A robot's lift raises this plate, which carries the turntable and 1,084 kg; 300 a year, kept light. The datum is the lift axis, x forward.
- Ball screws of 25 mm pass at (265, 0) and (−132.5, ±229.5). Four M8 screws on a 66 mm circle hold each nut seat below, 22.5° either side of ±y at the front and of ±x behind. One screw may carry 9 kN.
- Guide posts at (±290, ±150) have 20 mm spigots and 52 mm discs, and must find their own line.
- The slewing ring covers radius 170 to 198, with twelve M8 on 364, the first at 15°. Its toothed outer ring turns 10 mm above the plate, out to radius 228.
- A reducer neck, 78 in diameter and 25 long, comes up at (−252, 0). Its flange has M6 screws on 40 × 106.
- M12 × 1 sensor at (200, 70); M4 at (−307, ±45) and four on the axes, on 280.
- A camera looks up through the middle.
- Walls stand at x ±320, y ±281; a bracket fills x over 313, y −276 to −194.
- Eye bolts, M10.

The load comes down on the ring and leaves at three screws further out, so the plate bends between them. At the ring's edge the worst screw gives 9,000 × 67 = 603 N m. Spread over about 218 mm of 19.05 mm plate, that is 46 MPa, low for 6061-T6. The plate weighs about 13.3 kg, where steel would weigh 39. The thickness also leaves 6 mm of the reducer's 25 mm neck free below.

The outline is 632 × 532 mm, which just carries the post discs and stays 4 mm from the end walls. The corners are cut by 91 mm, so the plate passes the bracket.

The posts get 21 mm holes for their 20 mm spigots, so each can settle in its bush before it is tightened. A 250 mm bore opens the view for the camera, an 84 mm window lets the reducer shift to set its gears, and 30 mm holes clear the screws. Four M10 threads take eye bolts. Router and drill jig do it all from flat plate.

The model, in FreeCAD:

```python
"""Carriage."""

import math
import FreeCAD as App
import Part
from FreeCAD import Vector

T_BAR = 19.05
CLEAR = {3: 3.4, 4: 4.5, 5: 5.5, 6: 6.6, 8: 9, 10: 11, 12: 13.5, 16: 17.5}
SIDES = (-1, 1)  # right (-y), left (+y)
CARRIAGE, CARRIAGE_BORE, CARRIAGE_R, SCREW_PASS = (316, 266, 91), 250, 20, 30
SCREW_R = 265
SCREWS = [(round(SCREW_R * math.cos(math.radians(a)), 1), round(SCREW_R * math.sin(math.radians(a)), 1)) for a in (0, 120, 240)]
SEAT_BOLTS = 66
SEAT_ANGLES = (67.5, 112.5, 247.5, 292.5)
POST_X = 290
POST_Y = 150
POST_SPIGOT = (20, 17)
POST_SEAT = POST_SPIGOT[0] + 1  # each post finds its own bush on the welded frame before its screw is tightened
POSTS = [(x, y) for x in (POST_X, -POST_X) for y in (-POST_Y, POST_Y)]
MODULE = 3
RING_TEETH = 150
PINION_TEETH = 18
PINION_X = -MODULE * (RING_TEETH + PINION_TEETH) / 2
RING_INNER_BOLTS = 364
RING_BOLTS = 12
TURN_BOLTS = (40, 106)
TURN_WINDOW = 84
HOME_SENSOR = (200, 70)
LIFTING_THREADS = (450, 300)  # M10, for eye bolts
GUARD_X = -297
GUARD_SCREWS = (10, 90)
GUARD_HOLES = [(GUARD_X - GUARD_SCREWS[0], s * GUARD_SCREWS[1] / 2) for s in SIDES]
FUNNEL_POST = 280


def polar(r, angle, centre=(0, 0)):
    return centre[0] + r * math.cos(math.radians(angle)), centre[1] + r * math.sin(math.radians(angle))


def circle_of(d, count, first=0, centre=(0, 0)):
    return [polar(d / 2, first + k * 360 / count, centre) for k in range(count)]


def corners_of(w, h, centre=(0, 0)):
    return [(centre[0] + i * w / 2, centre[1] + j * h / 2) for i in (-1, 1) for j in (-1, 1)]


def holes(d, places):
    return [Part.makeCylinder(d / 2, T_BAR + 2, Vector(x, y, -1)) for x, y in places]


def octagon(half_l, half_w, cut, r, height):
    points = [
        Vector(half_l, -half_w + cut, 0),
        Vector(half_l, half_w - cut, 0),
        Vector(half_l - cut, half_w, 0),
        Vector(-half_l + cut, half_w, 0),
        Vector(-half_l, half_w - cut, 0),
        Vector(-half_l, -half_w + cut, 0),
        Vector(-half_l + cut, -half_w, 0),
        Vector(half_l - cut, -half_w, 0),
    ]
    plate = Part.Face(Part.makePolygon(points + points[:1])).extrude(Vector(0, 0, height))
    uprights = [e for e in plate.Edges if e.BoundBox.ZLength > height / 2]
    return plate.makeFillet(r, uprights)


SEAT_TURNS = (0, 90, 90)  # each seat's screws stand clear of the gear ring and the carriage's edge

carriage = octagon(*CARRIAGE, CARRIAGE_R, T_BAR)
cutters = holes(CARRIAGE_BORE, [(0, 0)])
cutters += holes(TURN_WINDOW, [(PINION_X, 0)])
cutters += holes(SCREW_PASS, SCREWS)
cutters += holes(POST_SEAT, POSTS)
cutters += holes(CLEAR[8], [polar(SEAT_BOLTS / 2, a + turn, s) for s, turn in zip(SCREWS, SEAT_TURNS) for a in SEAT_ANGLES])
cutters += holes(12, [HOME_SENSOR])
cutters += holes(10, corners_of(*LIFTING_THREADS))
cutters += holes(8, circle_of(RING_INNER_BOLTS, RING_BOLTS, 15))
cutters += holes(6, corners_of(*TURN_BOLTS, (PINION_X, 0)))
cutters += holes(4, circle_of(FUNNEL_POST, 4) + GUARD_HOLES)

result = carriage.cut(cutters)
Part.show(result)
```
